Wanted: the soft gripping pad of a robot thumb, 300 a year, for dry indoor work on tools and small parts.

It is bonded to a flat metal seat. Measured from the shoulder at the seat's lower end, the seat is 19.2 mm long. It is 17 wide at the shoulder and narrows along a gentle arc into a round end of 7.2 mm radius. The shoulder stands 12 mm out from the seat, with its front corners rounded to 4 mm, and the pad should run on from it without a step.

A flat touch sensor is already glued to the seat under the pad. It is 9.6 wide, 9 long and 0.8 thick, starts 0.5 mm from the shoulder and has 3 mm corners at its far end. Its wires, thinner than the sensor, run from its near end straight into a hole in the shoulder. The pad must press on it evenly. Grip force is up to 18 N on the middle of the pad, and people will expect the end to pick up small things.

Grip and an even push on the sensor call for a soft, solid body. I compression mould it in silicone: one small mould makes the whole shape, and the bonded back needs no fixings.

At the shoulder the pad is 12 mm deep and has the same rounded corners, so the surface runs on from the metal. From there it falls in a dome towards the end, where it thins out to 1.6 mm. The thumb then has a slim end for small things and a thick cushion where the 18 N acts.

Its sides follow the seat's outline, 0.05 mm inside it. A silicone moulding this wide can come out 0.2 mm over size, or 0.1 mm a side, so a rubber edge may still stand out by 0.05 mm or more. Any such edge must be trimmed flush with the metal after bonding, or it can be peeled off. It stops 0.3 mm short of the metal's end.

The back is flat but for a recess, 9.8 wide, 9.6 long and 0.8 deep, open to the shoulder. The sensor fits in with 0.1 mm on each side, and the pad touches sensor and seat together.

The model, in CadQuery:

```python
"""Thumb pad. The origin lies on the axis of the thumb's last joint: the shoulder, here called the ledge, is at z = 8.8 and the seat at y = 1.
The pad's end points to +Z and its gripping face to -Y."""

import math
import cadquery as cq

PLAY = 0.05
FRONT_R = 5
THUMB_TIP = dict(width=17, length=28, end=7.2, front=-11, seat=1, ledge=8.8)
SENSOR = (9.6, 0.8, 9)


def tip_half_width(z, width, length, end, ledge, **_):
    """A tip's outline from the front: straight to the ledge, a long flank arc, then the end arc."""
    rise, inset = length - end - ledge, width / 2 - end
    flank = end + (rise ** 2 + inset ** 2) / (2 * inset)
    blend = ledge + rise * flank / (flank - end)
    if z < blend:
        return width / 2 - flank + math.sqrt(flank ** 2 - (z - ledge) ** 2)
    return math.sqrt(end ** 2 - (z - length + end) ** 2)


def sensor_recess(sizes):
    (wide, thick, long), seat, ledge = SENSOR, sizes["seat"], sizes["ledge"]
    return (
        cq.Workplane("XZ", origin=(0, seat - thick, ledge))
        .moveTo(0, (long + 0.6) / 2)
        .rect(wide + 0.2, long + 0.6)
        .extrude(-(thick + 1))
        .edges("|Y")
        .edges(">Z")
        .fillet(3)
    )


def pad_depth(sizes, degrees):
    """A pad's thickness, by the angle round its dome from the ledge."""
    return (sizes["seat"] - sizes["front"]) * math.cos(math.radians(degrees)) ** 1.15


def pad_section(z, half, front, seat, radius):
    """A rectangle across the pad, with a radius at its two front corners."""
    return (
        cq.Workplane("XY", origin=(0, 0, z))
        .moveTo(-half, seat)
        .lineTo(-half, front + radius)
        .tangentArcPoint((-half + radius, front), relative=False)
        .lineTo(half - radius, front)
        .tangentArcPoint((half, front + radius), relative=False)
        .lineTo(half, seat)
        .close()
        .val()
    )


sizes = THUMB_TIP

length, seat, ledge = sizes["length"], sizes["seat"], sizes["ledge"]
sections = []
for degrees in range(0, 81, 8):
    z = ledge + (length - ledge) * math.sin(math.radians(degrees))
    half, deep = tip_half_width(z, **sizes) - PLAY, pad_depth(sizes, degrees)
    radius = min(FRONT_R - 1 + degrees / 25, 0.8 * deep, 0.8 * half)
    sections.append(pad_section(z, half, seat - deep, seat, radius))

pad = cq.Workplane(obj=cq.Solid.makeLoft(sections))
result = pad.cut(sensor_recess(sizes))
```
